This plate carries a front castor of a 1,000 kg shelf robot. There is one on the left and one on the right, at mirrored places; 3,000 a year. Datum: x from the robot's middle toward the nose, y from the centre plane, z from the ground.

It rests at z 104 on three steel webs:
- y 147 to 153, running to x 480
- x 302 to 308, running outward
- y 323 to 329, from x 308 to 396

What it holds:
- castor below, four M8 at 90 × 60 about (375, 238), top plate 110 × 80; up to 4.2 kN upward
- cover post, M8 at (363, 165.5)
- M10 eye bolt at (466, 165.5), for hoisting 195 kg on four
- electronics on top, M3 at 50 × 100 about (400, 232)
- cable mounts, M4 at (338, 160), (338, 175), (338, 305) and (317, 282)

The end panel's inside is a 530 mm radius about the robot's middle.

One flat plate can serve both sides if it works either way up. So every thread goes right through, and the plate is turned over for the other hand. Both sides' cable threads are in it.

It is laser cut from 8 mm S355, to weld to the webs, then drilled and tapped. The castor's top plate bears 45 mm from the webs on each side. Half of 4.2 kN × 45 mm is 95 Nm, which over the castor plate's 110 mm gives about 80 MPa. Eight millimetres is also one diameter of M8 thread.

The two inner edges are flush with the far faces of their webs, so the plate covers their full thickness. The outer edge passes the third web by 3 mm, for a weld underneath. Toward the nose the outline is cut back in straight lines through (480, 185), (450, 260) and (400, 332). These corners stay within about 520 mm of the middle, clear of the end panel. All corners are rounded to 4 mm.

The model, in CadQuery:

```python
"""Castor deck, drawn as the left one. x and y are the brief's; z 0 is the plate's underside, 104 above the ground. Only FRONT_TIES counts x toward the tail."""

import cadquery as cq

WEB_T = 6
DECK_T = 8
WEB_Y = 150
CROSS_X = 305
GUSSET_Y = 326
WEB_IN = WEB_Y - WEB_T / 2
WEB_OUT = WEB_Y + WEB_T / 2
CROSS_IN = CROSS_X - WEB_T / 2
DECK_END = 480
DECK_RAIL_T = 25
DECK_RAIL_Y = WEB_OUT + DECK_RAIL_T / 2
EYE_AT = (466, DECK_RAIL_Y)  # an M10 thread in each corner takes a DIN 580 eye bolt, with room for its ring of 45 to turn, to hoist or tow the robot
POST_AT = (363, DECK_RAIL_Y)
CASTOR_X = 375
CASTOR_Y = 238
CASTOR_BOLTS = (90, 60)
BAY_AT = (400, 232)
BAY_BOLTS = (50, 100)
SIDES = (-1, 1)
CORNERS = [(e, s) for e in SIDES for s in SIDES]  # the four pairs of signs
SPINE_X = 338
FRONT_TIES = {"front right 1": (-SPINE_X, 305), "front left 1": (-SPINE_X, -305), "lift": (-317, -282)}
RAIL_TIES = {"front left 2": -160, "front middle": 0, "front right 2": 175}


def grid_of(size, at=(0, 0)):
    return [(at[0] + e * size[0] / 2, at[1] + s * size[1] / 2) for e, s in CORNERS]


CASTOR_SCREWS, BAY_SCREWS = grid_of(CASTOR_BOLTS, (CASTOR_X, CASTOR_Y)), grid_of(BAY_BOLTS, BAY_AT)
RAIL_ENDS = (min(RAIL_TIES.values()), max(RAIL_TIES.values()))
DECK_THREADS = {10: [EYE_AT], 8: CASTOR_SCREWS + [POST_AT], 3: BAY_SCREWS,
                4: sorted({(-x, abs(y)) for x, y in FRONT_TIES.values()}) + [(SPINE_X, abs(y)) for y in RAIL_ENDS]}
DECK_SIDE = [(400, GUSSET_Y + WEB_T), (CROSS_IN, GUSSET_Y + WEB_T)]

part = (
    cq.Workplane("XY")
    .polyline([(CROSS_IN, WEB_IN), (DECK_END, WEB_IN), (DECK_END, 185), (450, 260), *DECK_SIDE])
    .close()
    .extrude(DECK_T)
    .edges("|Z")
    .fillet(4)
)

for d, points in DECK_THREADS.items():
    part = part.faces(">Z").workplane(origin=(0, 0, DECK_T)).pushPoints(points).hole(d)

result = part
```
